A servo motor's shaft carries 61 N m peak at up to 3,000 rpm, with 1,000 N sideways 25 mm ahead of its output shoulder. Stations run rearward from that shoulder. Ahead lies the standard 24 k6 x 50 end with an M8 centre thread. A seal lip runs on 28 mm within the first 10. Then come an M30 x 1.5 nut ending at 19, a 30 mm bearing to 35 and a brake hub to 71 with an 8 mm key, all clamped together. The rotor core, bored 36, lies from 84 to 224 between two 5 mm plates; its 5.9 mm wide tongue reaches in to 16 mm from the axis. A 25 mm bearing sits from 254 to 269, and a 17 mm resolver rotor from 278 to 304 with an M16 x 1 nut behind. Bearings, core and seal need ground seats.

The diameters step up to one 42 mm collar from both ends, so everything slides on from its own side. The collar stops the brake hub in front and the core's plate behind. I turn the shaft from C45, harden the seal track and grind the seats between centres.

Its weakest place is the undercut at the output shoulder, 23.4 mm across: 24 MPa in torsion and 20 MPa in bending. C45 carries that easily, even with a notch factor of 2.5. The undercut lets a coupling seat flat.

The core seat is 36.04 mm for a shrink fit. A keyway 6 wide and 2.3 deep takes the tongue if that grip fails. Behind the seat the waist is 31 mm, so the tongue clears it by 0.5 mm on the way in. Outside threads, bearing seats and the core seat end in 2 mm reliefs, which give the tool and the wheel somewhere to run out.

The model, in CadQuery:

```python
"""Shaft."""

from math import radians, tan
import cadquery as cq

BEARING_GRIP = 0.01  # k5 journals and the k6 shaft end
LEAD_IN = 1
BREAK = 0.5
PITCH = {3: 0.5, 4: 0.7, 5: 0.8, 8: 1.25}
STACK_X, SHEET_T, SHEETS = 84, 0.5, 280
STACK_L = SHEETS * SHEET_T
STACK_END_X = STACK_X + STACK_L
CORE_BORE_D, CORE_GRIP = 36, 0.04
CORE_KEYWAY_W = 6
CORE_KEYWAY_DEPTH = 2.3
BALANCE_T = 5
CORE_END_X = STACK_END_X + BALANCE_T + LEAD_IN
END_D, END_L = 24, 50  # IEC 60072, 24 k6 x 50
UNDERCUT_W, UNDERCUT_DEPTH, UNDERCUT_R = 2.5, 0.3, 0.6  # DIN 509 E, so that a hub seats flat on the shoulder
END_TAP, END_THREAD, END_DRILLED, END_CENTRE_D = 8, 19, 25, 11  # DIN 332 D M8
TRACK_D, THREAD_X = 28, 10
TRACK_LEAD_IN, RAMP_ANGLE = 0.3, 15
NUT_THREAD_D = 30
NUT_PITCH = 1.5
RELIEF_W, RELIEF_DEPTH = 2, 0.3
COLLAR_X, COLLAR_D = 71, 42
WAIST_D, TAIL_D = 31, 22  # the waist lies under the keyway's floor, so that the core's tongues pass it
TAIL_THREAD_D, TAIL_PITCH, TAIL_END_X, TAIL_CENTRE_D = 16, 1, 315, 5
KEY_X, KEY_L, KEY_W, KEY_H, KEY_DEPTH = 53, 25, 8, 7, 4  # DIN 6885 A
FRONT_BEARING_X, FRONT_BEARING = 19, (30, 62, 16, 40.3)  # 6206: bore, outside, width, inner ring
REAR_BEARING_X, REAR_BEARING = 254, (25, 52, 15, 33.6)  # 6205
SPRING_X = REAR_BEARING_X + REAR_BEARING[2]
RESOLVER_X = 278
RESOLVER_L = 26
RESOLVER_BORE = 17
RESOLVER_SEAT_D = 16.98


def revolved(points):
    """The solid whose half section runs through (radius, z), revolved about z."""
    return cq.Workplane("XZ").polyline(points).close().revolve(360, (0, 0, 0), (0, 1, 0))


def shaft_steps():
    """The shaft from its output end to its tail: (diameter, from, to, chamfer at the end away from the collar)."""
    core_x, core_end = STACK_X - BALANCE_T, CORE_END_X
    journal_x, nut_x = FRONT_BEARING_X + BREAK, RESOLVER_X + RESOLVER_L
    front = [(END_D + BEARING_GRIP, -END_L, 0, LEAD_IN), (TRACK_D, 0, THREAD_X, 0), (NUT_THREAD_D, THREAD_X, journal_x - RELIEF_W, LEAD_IN),
             (FRONT_BEARING[0] + BEARING_GRIP, journal_x, COLLAR_X, 0), (COLLAR_D, COLLAR_X, core_x, BREAK)]
    rear = [(CORE_BORE_D + CORE_GRIP, core_x, core_end, LEAD_IN), (WAIST_D, core_end, REAR_BEARING_X, BREAK),
            (REAR_BEARING[0] + BEARING_GRIP, REAR_BEARING_X, SPRING_X + LEAD_IN, BREAK), (TAIL_D, SPRING_X + LEAD_IN, RESOLVER_X, BREAK),
            (RESOLVER_SEAT_D, RESOLVER_X, nut_x - RELIEF_W, BREAK), (TAIL_THREAD_D, nut_x - RELIEF_W, TAIL_END_X, LEAD_IN)]
    return front, rear


def shaft_reliefs():
    """Reliefs for the threads and the grinding wheel: (diameter, from)."""
    return [(NUT_THREAD_D - 1.6 * NUT_PITCH, FRONT_BEARING_X + BREAK - RELIEF_W), (FRONT_BEARING[0] - 2 * RELIEF_DEPTH, COLLAR_X - RELIEF_W),
            (CORE_BORE_D - 2 * RELIEF_DEPTH, STACK_X - BALANCE_T), (REAR_BEARING[0] - 2 * RELIEF_DEPTH, REAR_BEARING_X),
            (RESOLVER_BORE - 2 * RELIEF_DEPTH, RESOLVER_X), (TAIL_THREAD_D - 1.6 * TAIL_PITCH, RESOLVER_X + RESOLVER_L - RELIEF_W)]


def keyways():
    """(floor above the axis, width, centres of the two ends); the second runs out over the waist."""
    half = (KEY_L - KEY_W) / 2
    return [(FRONT_BEARING[0] / 2 - KEY_DEPTH, KEY_W, KEY_X - half, KEY_X + half), (CORE_BORE_D / 2 - CORE_KEYWAY_DEPTH, CORE_KEYWAY_W, STACK_X, CORE_END_X)]


front, rear = shaft_steps()
outline = [p for d, a, b, c in front for p in ((d / 2 - c, a), (d / 2, a + c), (d / 2, b))]
outline += [p for d, a, b, c in rear for p in ((d / 2, a), (d / 2, b - c), (d / 2 - c, b))]
core, cone = (END_TAP - PITCH[END_TAP]) / 2, tan(radians(60))
shaft = revolved([(0, -END_L), *dict.fromkeys(outline), (0, TAIL_END_X)])
for d, z in shaft_reliefs():
    shaft = shaft.cut(revolved([(d / 2, z), (COLLAR_D, z), (COLLAR_D, z + RELIEF_W), (d / 2, z + RELIEF_W)]))

# The undercut at the output shoulder, and the lead-in for the seal's lip
end, track, ramp = (END_D + BEARING_GRIP) / 2, TRACK_D / 2, tan(radians(RAMP_ANGLE))
root = end - UNDERCUT_DEPTH
undercut = (
    cq.Workplane("XZ")
    .moveTo(end, -UNDERCUT_W)
    .lineTo(track, -UNDERCUT_W)
    .lineTo(track, 0)
    .lineTo(root + UNDERCUT_R, 0)
    .tangentArcPoint((root, -UNDERCUT_R), relative=False)
    .lineTo(root, UNDERCUT_DEPTH / ramp - UNDERCUT_W)
    .close()
    .revolve(360, (0, 0, 0), (0, 1, 0))
)
shaft = shaft.cut(undercut)
shaft = shaft.cut(revolved([(track - TRACK_LEAD_IN, 0), (track, 0), (track, TRACK_LEAD_IN / ramp)]))

# Centre holes
shaft = shaft.cut(revolved([(0, -END_L), (END_TAP / 2, -END_L), (END_TAP / 2, END_THREAD - END_L), (core, END_THREAD - END_L),
                            (core, END_DRILLED - END_L), (0, END_DRILLED + core * tan(radians(20)) - END_L)]))
shaft = shaft.cut(revolved([(0, -END_L), (END_CENTRE_D / 2, -END_L), (0, END_CENTRE_D / 2 * cone - END_L)]))
shaft = shaft.cut(revolved([(0, TAIL_END_X), (TAIL_CENTRE_D / 2, TAIL_END_X), (0, TAIL_END_X - TAIL_CENTRE_D / 2 * cone)]))

# Keyways for the brake hub and for the laminations' tongues
for floor, width, start, stop in keyways():
    shaft = shaft.cut(
        cq.Workplane("ZX", origin=(0, floor, (start + stop) / 2))
        .slot2D(stop - start + width, width)
        .extrude(KEY_H)
    )

result = shaft
```
